- Inner half of a toy robot's hand cannon, split along the barrel. Datum: the barrel's axis, above the middle of the fist's socket.
- Fist: an upright socket 7.5 mm long and 6 mm wide, shared by both halves. It starts 9 mm below the axis. Inside is a ledge whose underside lies 20.3 mm below, and the fist is open at the bottom, 26.2 mm below.
- The thumb's top is 6.7 mm below the axis, on this side.
- The outer half brings three pegs, 3 mm long, for 2.4 mm holes: 20 and 2.8 mm ahead, and 13.8 mm behind.
- A red core shows in the muzzle: 6.6 mm across, its nose 47.3 mm ahead, with a flange 8.6 × 1.3 mm whose back is 22.8 mm ahead.
- A child must be able to plug the cannon in and pull it out again and again. In a fall it should come out, not break.
- 100,000 a year.

Repeated plugging decides the handle. This half's handle is a fork with two arms 1.6 mm thick and a 0.7 mm barb on each, which snap out under the fist's ledge. The barbs are ramped both ways, so that a firm pull frees them. An upper ramp only 0.5 mm long for 0.7 mm of barb would stand at 55° to the pull and lock at a friction of 1 / tan 55° = 0.7, and ABS on ABS has about 0.6 to 0.8. So this ramp is 1 mm long, at 35° to the pull, and would lock only at 1 / tan 35° = 1.4; the two arms, which press with about 2.1 N each, let go at about 9 to 14 N. From the fork's root to the barb's crest is 13 mm, so the strain is 1.5 × 1.6 × 0.7 / 13² = 1.0 %, which ABS stands repeatedly.

The barrel is a half tube about 71 mm long, with walls of 1.1 to 2 mm, moulded open at the seam. Two ribs stand either side of the core's flange and trap it when the halves close. Three bosses on the axis have 2.4 mm holes for the other half's pegs, so no screw shows.

A short web rests on the thumb and steadies the barrel. Rings, sight, fin and slotted muzzle are styling, and all draw straight out of the mould.

The part in CadQuery (millimetres):

```python
"""Cannon inner. The origin lies on the robot's shoulder axis: the brief's datum is at y = -51.25, z = -19.3. The muzzle points to -y, and x = 0 is the seam."""

import math
import cadquery as cq

DRAFT = 1.0
PIN_DRAFT = 0.6  # bosses, ribs and bores
LEAD_IN = 0.3
SLIDE = 0.1  # pieces that are only put together
LINE_W, LINE_DEEP = 0.6, 0.35  # panel lines
PEG_D, PEG_L, SOCKET_D = 2.4, 3, 4.6
FIST_Z = (-28.3, -45.5)
THUMB_Y = (-54.7, -44.5)
THUMB_Z = (-35, -26)
HANDLE_Y, HANDLE_X = (-55, -47.5), 3  # the weapon socket through the fist
FIST_RIB_Z, BARB, BARB_ARM_T, BARB_ARM_Z = (-39.6, -38.2), 0.7, 1.6, -27.5  # the handle snaps under this rib
CANNON_Z = -19.3
CANNON = [(-99.5, 4.9), (-96, 5.6), (-82, 7.2), (-73, 7.2), (-62, 6.8), (-48, 6.3), (-46, 5.7), (-38.5, 5.3), (-38, 4.9), (-30, 4.4), (-28.5, 3)]
CANNON_RINGS = [-71, -68.8, -66.6, -64.4, -44.5, -42.8, -41.1]
CANNON_BORE = [(-101, 3.5), (-96, 4), (-82, 5.5), (-64, 5), (-48, 4.7), (-46, 4), (-38.5, 3.7), (-31, 3)]
MUZZLE_SLOT, MUZZLE_SLOT_END = 2.2, -83
SIGHT_X, SIGHT = 1.6, [(-75, -14), (-69, -5, 1.5), (-52, -5, 1.5), (-44, -15)]
SIGHT_EYE = [(-63.5, -12.2), (-64, -8), (-57, -8), (-52.5, -12.5)]
FIN_X, FIN = 2, [(-77.5, -24), (-75.5, -40.5, 2), (-61, -36, 1), (-61, -24)]
CORE_D = 6.6
CORE_Y = (-98.5, -74)
CANNON_PEGS = [-71.2, -54, -37.5]  # the first stands right behind the core


def lean(high, angle=DRAFT):
    return high * math.tan(math.radians(angle))


def box(u0, u1, v0, v1, r=0):
    return [(u0, v0, r), (u1, v0, r), (u1, v1, r), (u0, v1, r)]


def strip(u0, u1, v, width, ends):
    """The outline of a bar from u0 to u1; ends: how far it runs on past them, rounded."""
    return box(u0 - ends, u1 + ends, v - width / 2, v + width / 2, 0.96 * ends)


def inset(outline, by):
    """The outline moved inward."""
    count = len(outline)
    spots = [cq.Vector(p[0], p[1]) for p in outline]
    way = math.copysign(1, sum(spots[k - 1].cross(spots[k]).z for k in range(count)))
    moved = []
    for k, spot in enumerate(spots):
        a, b = (spot - spots[k - 1]).normalized(), (spots[(k + 1) % count] - spot).normalized()
        turn = a.cross(b).z
        radius = (*outline[k], 0)[2]
        corner = spot + (b - a) * (way * by / turn)
        moved.append((corner.x, corner.y, radius and radius - math.copysign(by, turn * way)))
    return moved


def sketch(outline, x):
    """A closed wire at that x, from straight edges and corner arcs."""
    spots, runs = [cq.Vector(p[0], p[1]) for p in outline], []
    for k, spot in enumerate(spots):
        radius = outline[k][2]
        if not radius:
            runs.append([spot])
            continue
        a, b = (spots[k - 1] - spot).normalized(), (spots[(k + 1) % len(spots)] - spot).normalized()
        half = a.getAngle(b) / 2
        reach = radius / math.tan(half)
        runs.append([spot + a * reach, spot + (a + b).normalized() * (radius / math.sin(half) - radius), spot + b * reach])
    wire = cq.Workplane("YZ", origin=(x, 0, 0)).moveTo(runs[0][-1].x, runs[0][-1].y)
    for run in runs[1:] + runs[:1]:
        wire = wire.lineTo(run[0].x, run[0].y)
        if len(run) > 1:
            wire = wire.threePointArc((run[1].x, run[1].y), (run[2].x, run[2].y))
    return wire.close()


def pad(outline, top, edge=0.0, base=0.0):
    """A drafted pad from base to top with a chamfered edge."""
    way, high = math.copysign(1, top - base), abs(top - base)
    levels = [(0, 0), (high - edge, lean(high - edge))]
    if edge:
        levels.append((high, lean(high) + edge))
    wires = [sketch(inset(outline, back), base + way * rise).val() for rise, back in levels]
    return cq.Workplane(obj=cq.Solid.makeLoft(wires, True))


def barrel(profile):
    """Half a turned body whose axis lies in the parting plane. The profile (along, radius) starts and ends on the axis."""
    return cq.Workplane("YZ", origin=(0, 0, CANNON_Z)).polyline(profile).close().revolve(180, (0, 0, 0), (1, 0, 0))


def post(y, d, root):
    """A boss: d across at the seam, and wider toward the root."""
    return cq.Workplane(obj=cq.Solid.makeCone(d / 2, d / 2 + lean(root, PIN_DRAFT), root, cq.Vector(0, y, CANNON_Z), cq.Vector(1, 0, 0)))


def socket(y, floor):
    """A blind hole with a lead-in: parallel over the length of a peg, and tapered beyond it."""
    taper = [(PEG_D / 2, PEG_L)] * (floor > PEG_L + 0.5)
    end = PEG_D / 2 - lean(floor - PEG_L, PIN_DRAFT) * bool(taper)
    profile = [(0, 0), (PEG_D / 2 + LEAD_IN / 2, 0), (PEG_D / 2, LEAD_IN), *taper, (end, floor), (0, floor)]
    return cq.Workplane("YX", origin=(0, y, CANNON_Z)).polyline(profile).close().revolve(360, (0, 0, 0), (0, 1, 0))


def panel_line(y0, y1, z, face):
    """A shallow line on a flat face."""
    return sketch(strip(y0, y1, z, LINE_W, LINE_W / 2), face - LINE_DEEP).extrude(2 * LINE_DEEP)


def on_axis(profile):
    """Closes a barrel's profile with drafted ends."""
    (first, r0), (last, r1) = profile[0], profile[-1]
    return [(first - lean(r0, 2 * DRAFT), 0), *profile, (last + lean(r1, 2 * DRAFT), 0)]


def handle_outline():
    """The inner half of the cannon's handle is forked, and its barbs are ramped both ways, the upper ramp at 35 degrees to the pull, so that it pulls out."""
    (front, rear), end, catch = (HANDLE_Y[0] + SLIDE / 2, HANDLE_Y[1] - SLIDE / 2), FIST_Z[1] + 2.5, FIST_RIB_Z[0] + 0.1

    def side(y, way):
        return [(y, CANNON_Z), (y, catch), (y - way * BARB, catch - lean(BARB, 55)), (y + way * LEAD_IN, end)]

    fork = [(front + BARB_ARM_T, end), (front + BARB_ARM_T, BARB_ARM_Z, 1), (rear - BARB_ARM_T, BARB_ARM_Z, 1), (rear - BARB_ARM_T, end)]
    return [*side(front, 1), *fork, *reversed(side(rear, -1))]


def radius_at(profile, y):
    return next(a[1] + (b[1] - a[1]) * (y - a[0]) / (b[0] - a[0]) for a, b in zip(profile, profile[1:]) if a[0] <= y < b[0])


rings = [(y + v, radius_at(CANNON, y) - deep) for y in CANNON_RINGS for v, deep in ((-0.55, 0), (-0.2, 0.5), (0.2, 0.5), (0.55, 0))]
half = (
    barrel(on_axis(sorted(CANNON + rings)))
    .union(pad(SIGHT, SIGHT_X, 0.5))
    .cut(pad(SIGHT_EYE, -0.1, base=SIGHT_X + 0.1))
    .union(pad(FIN, FIN_X, 0.6))
    .union(pad(box(FIN[-1][0] - 1, HANDLE_Y[0] + 0.5, BARB_ARM_Z, CANNON_Z), FIN_X - 0.6, 0.4))  # web from the fin to the handle
    .union(pad(handle_outline(), HANDLE_X - SLIDE))
    .union(pad(box(HANDLE_Y[1] - 1, THUMB_Y[1] - 1, THUMB_Z[1], CANNON_Z), HANDLE_X - 0.6, 0.4))  # rests on the thumb
)
for z in (-28.5, -30.7):
    half = half.cut(panel_line(-73, -63, z, FIN_X))

# With the slots above and below the muzzle, which lie on the seam.
half = (
    half.cut(barrel(on_axis(CANNON_BORE)))
    .cut(pad(box(CANNON[0][0] - 3, MUZZLE_SLOT_END, CANNON_Z - 9, CANNON_Z + 9), MUZZLE_SLOT / 2, 0.4))
    .cut(pad(strip(CANNON[0][0] - 2, MUZZLE_SLOT_END - 1, CANNON_Z, MUZZLE_SLOT + 0.2, MUZZLE_SLOT / 2), 0, base=9))
)
for y in (CORE_Y[1] - 2.2, CORE_Y[1] + 0.8):  # ribs on both sides of the core's flange
    half = half.union(barrel([(y - 0.7, 0), (y - 0.6, 6), (y + 0.6, 6), (y + 0.7, 0)]))
half = half.cut(barrel([(CORE_Y[1] - 4, 0), (CORE_Y[1] - 4, CORE_D / 2 + 0.05), (CORE_Y[1] + 3, CORE_D / 2 + 0.05), (CORE_Y[1] + 3, 0)]))
for y in CANNON_PEGS:
    inside = radius_at(CANNON_BORE, y)
    half = half.union(post(y, SOCKET_D, inside + 0.3)).cut(socket(y, inside - 0.2))

result = half
```
